- The job: tie the inner face of a robot's shoulder servo to the torso's front and rear walls. There is one at each shoulder, 2,000 a year in all.
- Datum: the servo's shaft where it leaves the inner case face; the servo's tail hangs down.
- On that face: a boss 10 mm across and 1.8 mm high round the shaft, and holes for M2 tapping screws 27 mm below the shaft, and 20 mm below it at 7 mm to each side. The case is 20.1 mm wide, centred on the shaft, and ends 10 mm above it.
- Walls: inner faces 20 mm before and behind the shaft. Each has a hole for an M2 machine screw, 10 mm above the shaft and 5 mm from the case face toward the servo. Screws enter from outside; nobody can hold a nut inside.
- The torso's top lies 16.5 mm above the shaft.
- The servo stalls at 1.67 N m. Dry indoor use.

One case face, two walls and no room for a nut suggest a small bent bracket with captive threads. I cut it from 1.21 mm 5052-H32 aluminium.

A web 21 mm wide lies on the servo's face, with a 10.5 mm hole round the boss and three screw holes. Above the shaft it widens into a bar 9 mm high, whose ends bend toward the servo. These flanges measure 40 mm across, so they lie on both walls. Each carries a clinched M2 nut, and the wall screws can be driven from outside.

If the flanges take the whole stall torque, each wall sees 1.67 / 0.040 = 42 N, which is little for an M2 screw. The bar ends 2 mm below the torso's top. The bracket is the same front and rear, so turned half round it fits the opposite shoulder, and one shape covers all 2,000.

The part in FreeCAD (millimetres):

```python
"""Servo bracket. Ties a shoulder servo's inner face to the torso's front and rear walls.
The shaft leaves the inner case face at (10, 0, 73); x points toward the servo, and z up."""

import FreeCAD as App
import Part
from FreeCAD import Vector

THIN = 1.21
M2_CLEAR = 2.2
CLINCH_HOLE = 3.6
FACE = 20
BOSS_D = 10
MOUNT_X, BOLT_R = 20, 7
MOUNT = {"tail": (MOUNT_X + BOLT_R, 0), "+": (MOUNT_X, BOLT_R), "-": (MOUNT_X, -BOLT_R), "nose": (MOUNT_X - BOLT_R, 0),
         "tail+": (MOUNT_X + BOLT_R, BOLT_R), "tail-": (MOUNT_X + BOLT_R, -BOLT_R), "nose+": (MOUNT_X - BOLT_R, BOLT_R), "nose-": (MOUNT_X - BOLT_R, -BOLT_R)}
THREE_SCREWS = [MOUNT[k] for k in ("tail", "+", "-")]
HOLDER_W = 21
SHOULDER_Z = 73
TORSO_X = 50
BRACKET_SCREW, BRACKET_BOTTOM, BRACKET_BAR, BRACKET_END = (15, 83), 42.5, (78.5, 87.5), 19


def edges_at(shape, points):
    """The edges of a shape whose centres are at the points."""
    return [e for e in shape.Edges if any(e.CenterOfMass.distanceToPoint(Vector(*p)) < 1e-4 for p in points)]


def rounded_block(x, end, half_width, low, high, radius):
    """A block centred on y = 0, with its two upright edges at x rounded."""
    block = Part.makeBox(end - x, 2 * half_width, high - low, Vector(x, -half_width, low))
    middle = (low + high) / 2
    return block.makeFillet(radius, edges_at(block, [(x, y, middle) for y in (-half_width, half_width)]))


BRACKET_X = TORSO_X - 2 * FACE - THIN

low, high = BRACKET_BAR

# The bar and its two flanges, bent from one strip
outer = rounded_block(BRACKET_X, BRACKET_END, FACE, low, high, 2 * THIN)
inner = rounded_block(BRACKET_X + THIN, BRACKET_END + 1, FACE - THIN, low - 1, high + 1, THIN)
strip = outer.cut(inner)

# The web below the bar
web = Part.makeBox(THIN, HOLDER_W, low - BRACKET_BOTTOM, Vector(BRACKET_X, -HOLDER_W / 2, BRACKET_BOTTOM))
bracket = strip.fuse(web).removeSplitter()

# Rounded corners
web_x = BRACKET_X + THIN / 2
flange_y = FACE - THIN / 2
for radius, points in (
    (3, [(web_x, y, BRACKET_BOTTOM) for y in (-HOLDER_W / 2, HOLDER_W / 2)]),
    (2, [(web_x, y, low) for y in (-HOLDER_W / 2, HOLDER_W / 2)]),
    (1.5, [(BRACKET_END, y, z) for y in (-flange_y, flange_y) for z in (low, high)]),
):
    bracket = bracket.makeFillet(radius, edges_at(bracket, points))

# Holes for the boss, the servo's screws and the clinch nuts
x, z = BRACKET_SCREW
holes = [Part.makeCylinder(CLINCH_HOLE / 2, 2 * FACE + 2, Vector(x, -FACE - 1, z), Vector(0, 1, 0))]
holes.append(Part.makeCylinder(BOSS_D / 2 + 0.25, THIN + 2, Vector(BRACKET_X - 1, 0, SHOULDER_Z), Vector(1, 0, 0)))
for x, y in THREE_SCREWS:
    holes.append(Part.makeCylinder(M2_CLEAR / 2, THIN + 2, Vector(BRACKET_X - 1, y, SHOULDER_Z - x), Vector(1, 0, 0)))

result = bracket.cut(holes)
Part.show(result)
```
